- Hinge pin for the root joint of a robot finger. Y runs along the pin, 0 at the finger's middle.
- Two aluminium lugs, inner faces at y ±9.5, reamed 4 mm in line. The outer ends are at y −18.5 and 20.5; the +Y end is countersunk to 6 mm.
- The link between them turns through 143° on a bronze bushing, 4.03 bore and 18.8 long.
- An M3 threaded hole enters the +Y lug from above at y 14.
- A sensor board on the moving link faces the −Y end at y −21.1. It reads a round magnet, 2.5 across and 2 long, that must stay still with the lugs and keep its distance.
- Worst load 810 N across the pin, at rest.
- Labs change fingers themselves: the pin must come out toward +Y with hand tools.
- 60 needed yearly.

With 810 N spread over the 19 mm between the lugs, a 4 mm pin bends at 810 × 19 / 8 / 6.28 = 306 MPa. That calls for alloy steel, so it is turned from 42CrMo4 and the shank ground to 3.99, a slip fit in lugs and bushing.

A cone under the head seats in the countersink. It stops the pin at one depth, which sets the magnet's distance from the sensor. The magnet is glued into a pocket 0.8 deep in the far end and stands 1.2 proud, leaving 1.9 to the board.

At y 14 the shank has a neck 3.4 across and 3.2 long. A set screw from the lug's thread bears there, so any burr it raises stays below the ground surface and the pin still draws out. Since the head lies sunk and can't be gripped, its face has an M2 thread: a screw turned into it serves as the handle.

The part in CadQuery (millimetres):

```python
"""Pivot pin. A slip fit. Its sunk head stops it and sets the encoder's gap. Drawn along Z, which is the brief's Y, with the same zero."""

import cadquery as cq

MAGNET_D = 2.5
MAGNET_SINK = 0.8
BASE_TOP_D = 41
PIN_D, PIN_END, PIN_SET_Y, PIN_NECK, PIN_SINK = 4, -18, 14, (3.4, 3.2), 6
GLUE = 0.05
PITCH = {1.6: 0.35, 2: 0.4, 2.5: 0.45, 3: 0.5, 4: 0.7, 6: 1}


def tapped(top, d, depth, spare=3):
    """A blind thread is drilled deeper by its spare pitches."""
    r = d / 2
    core = r - PITCH[d] / 2
    pilot_depth = depth + spare * PITCH[d]
    return turned([(0, top), (r, top), (r, top - depth), (core, top - depth),
                   (core, top - pilot_depth), (0, top - pilot_depth - 0.6 * core)])


def turned(profile):
    """A solid of revolution about Z from its (radius, z) corners."""
    return cq.Workplane("XZ").polyline(profile).close().revolve(360, (0, 0), (0, 1))


PIN_R, PIN_HEAD, PIN_CONE = PIN_D / 2 - 0.005, BASE_TOP_D / 2 - 0.2, (BASE_TOP_D - PIN_SINK + PIN_D) / 2
NECK_ENDS = (PIN_SET_Y - PIN_NECK[1] / 2, PIN_SET_Y + PIN_NECK[1] / 2)
PIN_PROFILE = [(0, PIN_END), (PIN_R - 0.4, PIN_END), (PIN_R, PIN_END + 1), (PIN_R, NECK_ENDS[0]), (PIN_NECK[0] / 2, NECK_ENDS[0]), (PIN_NECK[0] / 2, NECK_ENDS[1]), (PIN_R, NECK_ENDS[1]),
               (PIN_R, PIN_CONE), (PIN_R + PIN_HEAD - PIN_CONE - 0.2, PIN_HEAD - 0.2), (PIN_R + PIN_HEAD - PIN_CONE - 0.2, PIN_HEAD), (0, PIN_HEAD)]

magnet = cq.Workplane("XY", origin=(0, 0, PIN_END)).circle((MAGNET_D + GLUE) / 2).extrude(MAGNET_SINK)

result = turned(PIN_PROFILE).cut(magnet).cut(tapped(PIN_HEAD, 2, 3))
```
